This top of a model servo closes the gear chamber, guides the output shaft and carries the servo in its tray.

Sizes in mm; x from the middle toward the lead, z up from the servo's underside.
- Tray: opening 41 x 20.5, mounting face z 28, four grommet holes Ø4.4 on 49.5 x 10.
- Case below: seam z 24.6, 40 x 20; dowels Ø2 at (3.8, ±8.1), standing 2.5 proud; a lip 37.6 x 17.6 outside and 0.8 high, open at the dowels and stepping in round each screw at radius 2, goes into the cover; screws Ø2 at (±17.6, ±7.6), reaching z 31.1.
- Output bearing 10 x 3 at x 10.1, from z 35.7, 160 N sideways; Ø6 shaft passes out.
- Bushes Ø4 x 1.3 at x -1.3 and -10.3, from z 35.2; pins reach z 36.8. Gears up to Ø14.8 turn below them, and low down at x -1.3 one of Ø15.6, z 26.1 to 27.1.
- Output wheel Ø17, top z 32.5. Its round lug, Ø2.4 at radius 6.1, reaches z 35 and must stop at ±95° from +x, with 144 N.
- Seats within 0.03.
- 50,000 a year, in dust.

The bearing load should reach the tray directly, so bearing boss and mounting lugs are one moulding in PBT-GF30. The lugs are 2.5 mm thick, with a rib on top. Their holes are open toward the ends.

The wheel leaves only about 0.3 mm a side inside 1.1 mm walls. Height is added only where needed, by two raised pads over the bushes and the bearing.

Bushes and bearing hang in bosses under the ceiling, joined by a rib along the middle. Their seats and the dowel holes are cored small and finished in one holding, because moulding alone doesn't keep 0.03 mm. The bearing seat is 9.96 mm for a press fit; the dowel holes are 2.02 mm, so the cover lifts off.

Two braced posts, 2 mm thick, stop the lug. Each is hollowed to the lug's round, which spreads the 144 N. The screws form their own thread in 1.6 mm pilot holes, over about 6 mm.

The part in CadQuery (millimetres):

```python
"""Gear cover."""

import math
import cadquery as cq

LENGTH, WIDTH, HEIGHT, CORNER_R = 40, 20, 38.1, 1.3
UPPER_SEAM = 24.6
WALL, DRAFT, LEAD_IN = 1.1, 0.5, 0.3
SCREW_X = 17.6
SCREW_Y = 7.6
COVER_POST_R = 1.9
RIB_T = 0.9
INSIDE_R = 0.35
DOWEL_X, DOWEL_Y, DOWEL_L, DOWEL_BOSS_D = 3.8, 8.1, 5, 3.2  # two dowels set the gear cover on the deck
SHOULDER = [(-LENGTH / 2, 33.3), (-1.5, 37.4), (16, 37.4), (LENGTH / 2, 35.1)]
FAR_PAD = [(-16.6, 33), (-14.1, HEIGHT), (-1.2, HEIGHT), (-1.1, 33)]
SHAFT_PAD = [(-0.3, 35), (-0.2, HEIGHT), (17.4, HEIGHT), (19.1, 35)]
PAD_WIDTH, PAD_EDGE_R, SHOULDER_EDGE_R, BRIDGE_D = 18, 0.4, 0.6, 4
LABEL_X, LABEL_L, LABEL_W, LABEL_DEPTH = -7.8, 10.6, 15, 0.1
BOSS_BASE_D, BOSS_TOP_D, BOSS_STEP_D, BOSS_CONE_TOP, BOSS_TOP, SHAFT_HOLE_D = 13.7, 11.2, 10, 39.8, 40.1, 6.3
LUG_SPAN, LUG_WIDTH, LUG_Z, LUG_T, LUG_R, LUG_ROOT_R = 54.5, 18, 28, 2.5, 0.8, 0.4
MOUNT_X, MOUNT_Y, MOUNT_D, MOUNT_SLOT = 49.5, 10, 4.4, 2.5
RIB_SPAN, RIB_W, RIB_H = 49.4, 2, 0.9
POCKET_Z, CEILING, PILOT_D, FAR_PILOT_TOP, NEAR_PILOT_TOP = 32.4, 36.9, 1.6, 32.4, 34.4


def pitch_radius(module, count):
    return module * count / 2


# Gears: module, count
MOTOR_PINION, WHEEL_1 = (0.3, 9), (0.3, 51)
PINION_3, OUTPUT_WHEEL = (0.4, 16), (0.4, 41)
OUTPUT_X = 10.1
CENTRE_X = OUTPUT_X - pitch_radius(*PINION_3) - pitch_radius(*OUTPUT_WHEEL)
MOTOR_X = CENTRE_X - pitch_radius(*MOTOR_PINION) - pitch_radius(*WHEEL_1)
PIN_D = 2
BUSH_D = 4
BUSH_L = 1.3
BUSH_PROUD = 0.1
BUSH_BOSS_D = 7
UPPER_BUSH_Z = 35.2
OUTPUT_Z = 29
OUTPUT_T = 3.5
RING_RELIEF = 0.3
STOP_R, STOP_LUG_D, STOP_LUG_H, TRAVEL = 6.1, 2.4, 2.5, 95
STOP_POST_T, STOP_NEST, STOP_BRACE_W, STOP_BRACE_L = 2, 0.3, 1.6, 4.2
UPPER_BEARING_D, UPPER_BEARING_W = 10, 3
UPPER_BEARING_Z = 35.7
BUSH_PRESS = 0.02
BEARING_PRESS = 0.04
DOWEL_PLAY = 0.02
BUSH_CORE_D, PIN_CORE_D, SEAT_STOCK, SEAT_LEAD_IN, REAMER_ROOM = 3.5, 1.5, 0.1, 0.2, 0.5
BUSH_DEPTH = BUSH_L - BUSH_PROUD
# Seats: x, y, mouth, depth, d, core_d, core_depth; depths count upward from the mouth
COVER_BUSH_SEATS = [(x, 0, UPPER_BUSH_Z + BUSH_PROUD, BUSH_DEPTH, BUSH_D - BUSH_PRESS, BUSH_CORE_D, BUSH_DEPTH + REAMER_ROOM) for x in (CENTRE_X, MOTOR_X)]
COVER_DOWEL_SEATS = [(DOWEL_X, s * DOWEL_Y, UPPER_SEAM, DOWEL_L / 2 + 0.5, PIN_D + DOWEL_PLAY, PIN_CORE_D, 6 * PIN_CORE_D) for s in (-1, 1)]
BEARING_SEAT = (OUTPUT_X, 0, UPPER_BEARING_Z, UPPER_BEARING_W, UPPER_BEARING_D - BEARING_PRESS, UPPER_BEARING_D - 3 * SEAT_STOCK, UPPER_BEARING_W)
COVER_SEATS = [*COVER_BUSH_SEATS, *COVER_DOWEL_SEATS, BEARING_SEAT]
SCREW_PLACES = [(sx * SCREW_X, sy * SCREW_Y) for sx in (-1, 1) for sy in (-1, 1)]
DOWEL_PLACES = [(DOWEL_X, s * DOWEL_Y) for s in (-1, 1)]


def lean(height, angle=DRAFT):
    """How far a drafted wall leans over a height."""
    return abs(height) * math.tan(math.radians(angle))


def turned(outline, x=0, y=0):
    """A solid of revolution about an upright axis at x, y, from its (radius, z) outline."""
    return cq.Workplane("XZ").polyline(outline).close().revolve(360, (0, 0, 0), (0, 1, 0)).translate((x, y, 0))


def side_prism(outline, width):
    """An (x, z) outline drawn out to a width, half to each side of the XZ plane."""
    return cq.Workplane("XZ", origin=(0, width / 2, 0)).polyline(outline).close().extrude(width)


def seat(d, mouth, floor, lead_in=LEAD_IN):
    """The outline of a round seat with a lead-in at its mouth."""
    way = math.copysign(lead_in, floor - mouth)
    return [(0, mouth), (d / 2 + lead_in * 0.6, mouth), (d / 2, mouth + way), (d / 2, floor), (0, floor)]


def cored(hole):
    """A seat as moulded: its lead-in is to size, and runs on into the core."""
    x, y, mouth, depth, d, core_d, core_depth = hole
    r, core, floor = d / 2, core_d / 2, mouth + core_depth
    taper = math.copysign(SEAT_LEAD_IN + (r - core) / 0.6, depth)
    return turned([(0, mouth), (r + 0.6 * SEAT_LEAD_IN, mouth), (core, mouth + taper), (core, floor), (0, floor)], x, y)


def finished(hole):
    """What the reamer or the boring head takes out of a seat."""
    x, y, mouth, depth, d = hole[:5]
    return turned([(0, mouth), (d / 2, mouth), (d / 2, mouth + depth), (0, mouth + depth)], x, y)


def drafted(plan, start, end, angle=DRAFT):
    """A plan at height start, drawn up or down to end; its walls lean in by the angle."""
    return cq.Workplane("XY").placeSketch(plan).extrude(end - start, taper=angle).translate((0, 0, start))


def drafted_round(r, start, end, angle=DRAFT, x=0, y=0):
    """A round boss of radius r at height start; with a negative angle it widens toward its end."""
    return turned([(0, start), (r, start), (r - lean(end - start, angle), end), (0, end)], x, y)


def drafted_slot(length, width, start, end, angle=DRAFT):
    """A bar along X with round ends, drawn up or down from start to end."""
    r = width / 2
    tip, x = r - lean(end - start, angle), length / 2 - r
    plane = cq.Workplane("YZ", origin=(-x, 0, 0))
    bar = plane.polyline([(-r, start), (r, start), (tip, end), (-tip, end)]).close().extrude(2 * x)
    plane = cq.Workplane("YZ", origin=(-x, 0, 0))
    cap = plane.polyline([(0, start), (r, start), (tip, end), (0, end)]).close().revolve(180, (0, 0, 0), (0, 1, 0))
    return bar.union(cap).union(cap.mirror("YZ"))


def rectangle_plan(length, width, x=0, y=0):
    return cq.Sketch().push([(x, y)]).rect(length, width)


def rounded_plan(length, width, radius):
    return cq.Sketch().rect(length, width).vertices().fillet(radius)


def room_block(length, width, post_r, corner_r=0.6):
    """The inside of a case part: a drafted block less the four screw posts."""
    along = drafted(rounded_plan(length, 2 * (SCREW_Y - post_r), corner_r), UPPER_SEAM, HEIGHT)
    across = drafted(rounded_plan(2 * (SCREW_X - post_r), width, corner_r), UPPER_SEAM, HEIGHT)
    # Between the two arms the room follows the round of the posts
    middle = (
        cq.Workplane("XY", origin=(0, 0, UPPER_SEAM))
        .box(SCREW_X, 2 * SCREW_Y, HEIGHT - UPPER_SEAM, centered=(False, True, False))
    )
    for s in (-1, 1):
        middle = middle.cut(drafted_round(post_r, UPPER_SEAM, HEIGHT, -DRAFT, SCREW_X, s * SCREW_Y))
    return along.union(across).union(middle).union(middle.mirror("YZ"))


def under_shoulder(drop=0):
    """All that lies below the shoulder line, or below the same line dropped a little."""
    line = [(x, z - drop) for x, z in SHOULDER]
    foot = (-LENGTH / 2, 0)
    side = cq.Sketch().polygon([foot, *line, (LENGTH / 2, 0), foot]).vertices(">Y").fillet(2)
    return cq.Workplane("XZ", origin=(0, WIDTH, 0)).placeSketch(side).extrude(2 * WIDTH)


def rim_edges(body):
    """The edges round the upward faces of a body, without the creases between them."""
    upward = [f for f in body.faces().vals() if f.normalAt().z > 0.5]
    edges = [e for f in upward for e in f.Edges()]
    return [e for e in edges if sum(e.isSame(other) for other in edges) == 1]


def raised_block(outline, width, edge_r):
    """A block from its side outline, with drafted sides, rounded everywhere but at its foot."""
    foot, top = outline[0][1], outline[1][1]
    half = width / 2
    tip = half - lean(top - foot, 2 * DRAFT)
    section = (
        cq.Workplane("YZ", origin=(-LENGTH, 0, 0))
        .polyline([(-half, foot), (half, foot), (tip, top), (-tip, top)]).close()
        .extrude(2 * LENGTH)
    )
    return side_prism(outline, 2 * width).intersect(section).edges("not <Z").fillet(edge_r)


def pad(outline):
    """One of the two raised pads on the gear cover."""
    return raised_block(outline, PAD_WIDTH, PAD_EDGE_R)


def lugs():
    """Both mounting lugs, with their open holes and ribs."""
    top = LUG_Z + LUG_T
    half = MOUNT_SLOT / 2
    wide = half + lean(LUG_T, 2 * DRAFT)
    slot = (
        cq.Workplane("YZ", origin=(MOUNT_X / 2, MOUNT_Y / 2, 0))
        .polyline([(-half, LUG_Z), (half, LUG_Z), (wide, top), (-wide, top)]).close()
        .extrude(MOUNT_D)
    )
    hole = drafted_round(MOUNT_D / 2, LUG_Z, top, -2 * DRAFT, MOUNT_X / 2, MOUNT_Y / 2).union(slot)
    holes = hole.mirror("XZ", union=True).mirror("YZ", union=True)
    return (
        drafted(rounded_plan(LUG_SPAN, LUG_WIDTH, LUG_R), LUG_Z, top, 2 * DRAFT)
        .cut(holes)
        .union(drafted_slot(RIB_SPAN, RIB_W, top, top + RIB_H, 4 * DRAFT))
        .edges(">Z").fillet(0.25)
    )


def cover_skin():
    """The gear cover before it is hollowed."""
    skin = drafted(rounded_plan(LENGTH, WIDTH, CORNER_R), UPPER_SEAM, HEIGHT).intersect(under_shoulder())
    skin = skin.newObject(rim_edges(skin)).fillet(SHOULDER_EDGE_R)
    # Under the lugs the end walls draw toward the core, and blend into the lugs
    foot, root = LENGTH / 2 - 0.08, LENGTH / 2 - 0.04
    under = side_prism([(foot, UPPER_SEAM), (LUG_SPAN, UPPER_SEAM), (LUG_SPAN, LUG_Z), (root, LUG_Z)], 2 * WIDTH)
    blend = side_prism(
        [(foot - 0.5, UPPER_SEAM), (foot, UPPER_SEAM), (root, LUG_Z), (root + 1, LUG_Z), (root + 1, LUG_Z + 1), (foot - 0.5, LUG_Z + 1)],
        2 * (WIDTH / 2 - CORNER_R - 0.1),
    ).edges(cq.selectors.NearestToPointSelector((root, 0, LUG_Z))).fillet(LUG_ROOT_R)
    skin = skin.cut(under).cut(under.mirror("YZ")).union(blend).union(blend.mirror("YZ"))
    skin = skin.union(pad(FAR_PAD)).union(pad(SHAFT_PAD)).union(lugs())
    skin = skin.union(turned([(0, CEILING), (BRIDGE_D / 2, CEILING), (BRIDGE_D / 2 - 0.05, HEIGHT), (0, HEIGHT)], CENTRE_X))
    skin = skin.union(turned([(0, HEIGHT), (BOSS_BASE_D / 2, HEIGHT), (BOSS_TOP_D / 2, BOSS_CONE_TOP), (BOSS_STEP_D / 2, BOSS_CONE_TOP),
                              (BOSS_STEP_D / 2 - 0.05, BOSS_TOP), (0, BOSS_TOP)], OUTPUT_X))
    label = (
        cq.Workplane("XY", origin=(LABEL_X, 0, HEIGHT - LABEL_DEPTH))
        .placeSketch(rounded_plan(LABEL_L, LABEL_W, 0.5))
        .extrude(LABEL_DEPTH)
    )
    return skin.cut(label)


def pad_pocket(start, top_start, end):
    """The hollow under a pad."""
    outline = [(start, POCKET_Z), (top_start, CEILING), (end, CEILING), (end + 0.1, POCKET_Z)]
    return raised_block(outline, PAD_WIDTH - 2 * WALL, INSIDE_R)


def stop_posts():
    """The two braced posts in which the stop lug nests, each tied to a dowel boss."""
    bottom = OUTPUT_Z + OUTPUT_T + 0.4
    nest_r = STOP_LUG_D / 2 - lean(CEILING - OUTPUT_Z - OUTPUT_T - STOP_LUG_H)
    stop_face, stop_start = nest_r - STOP_NEST, UPPER_BEARING_D / 2 + 0.25
    length = WIDTH / 2 - stop_start
    post = rectangle_plan(length, STOP_POST_T, stop_start + length / 2, stop_face + STOP_POST_T / 2)
    brace = rectangle_plan(STOP_BRACE_W, STOP_BRACE_L, stop_start + STOP_BRACE_W / 2, stop_face + STOP_BRACE_L / 2)
    tie = rectangle_plan(RIB_T, STOP_BRACE_W, DOWEL_X + 1, DOWEL_Y - 1.3)
    return (
        drafted(post, CEILING, bottom)
        .union(drafted(brace, CEILING, bottom))
        .cut(drafted_round(nest_r, CEILING, bottom, -DRAFT, STOP_R))
        .rotate((0, 0, 0), (0, 0, 1), TRAVEL)
        .translate((OUTPUT_X, 0, 0))
        .union(drafted(tie, CEILING, bottom))
        .mirror("XZ", union=True)
    )


def cover_room():
    """The gear chamber, with its bosses, its cored seats and two braced posts in which the stop lug nests."""
    bearing_top = UPPER_BEARING_Z + UPPER_BEARING_W
    boss_bottom = UPPER_BUSH_Z + BUSH_PROUD
    room = room_block(LENGTH - 2 * WALL, WIDTH - 2 * WALL, COVER_POST_R).intersect(under_shoulder(WALL))
    room = room.newObject(rim_edges(room)).fillet(INSIDE_R)
    room = room.union(pad_pocket(FAR_PAD[0][0] + WALL, FAR_PAD[1][0] + 0.6 * WALL, FAR_PAD[2][0] - WALL))
    room = room.union(pad_pocket(SHAFT_PAD[0][0] + WALL, SHAFT_PAD[1][0] + WALL, OUTPUT_X + BOSS_TOP_D / 2 - 0.3))
    for x in (MOTOR_X, CENTRE_X):
        room = room.cut(drafted_round(BUSH_BOSS_D / 2, CEILING, boss_bottom, 2 * DRAFT, x))
    room = room.cut(drafted_round(UPPER_BEARING_D / 2 + WALL, CEILING, UPPER_BEARING_Z, 2 * DRAFT, OUTPUT_X))
    spine = rectangle_plan(OUTPUT_X - MOTOR_X, RIB_T, (MOTOR_X + OUTPUT_X) / 2)
    room = room.cut(drafted(spine, CEILING, UPPER_BEARING_Z + 0.2, 2 * DRAFT))
    room = room.cut(stop_posts())
    dowel_boss = drafted_slot(2 * DOWEL_BOSS_D, DOWEL_BOSS_D, CEILING, UPPER_SEAM).rotate((0, 0, 0), (0, 0, 1), 90)
    for x, y in DOWEL_PLACES:
        room = room.cut(dowel_boss.translate((x, y + math.copysign(DOWEL_BOSS_D / 2, y), 0)))
    # Seats, the shaft's way out and the pilot holes of the case screws
    for hole in COVER_SEATS:
        room = room.union(cored(hole))
    relief = UPPER_BEARING_D / 2 - 0.7
    room = room.union(turned([(0, bearing_top), (relief, bearing_top), (relief, bearing_top + RING_RELIEF), (SHAFT_HOLE_D / 2 + 0.02, bearing_top + RING_RELIEF),
                              (SHAFT_HOLE_D / 2, BOSS_TOP), (0, BOSS_TOP)], OUTPUT_X))
    for x, y in SCREW_PLACES:
        room = room.union(turned(seat(PILOT_D, UPPER_SEAM, NEAR_PILOT_TOP if x > 0 else FAR_PILOT_TOP, 0.4), x, y))
    return room


def cover_moulding():
    return cover_skin().cut(cover_room())


cover = cover_moulding()
for hole in COVER_SEATS:
    cover = cover.cut(finished(hole))

result = cover
```
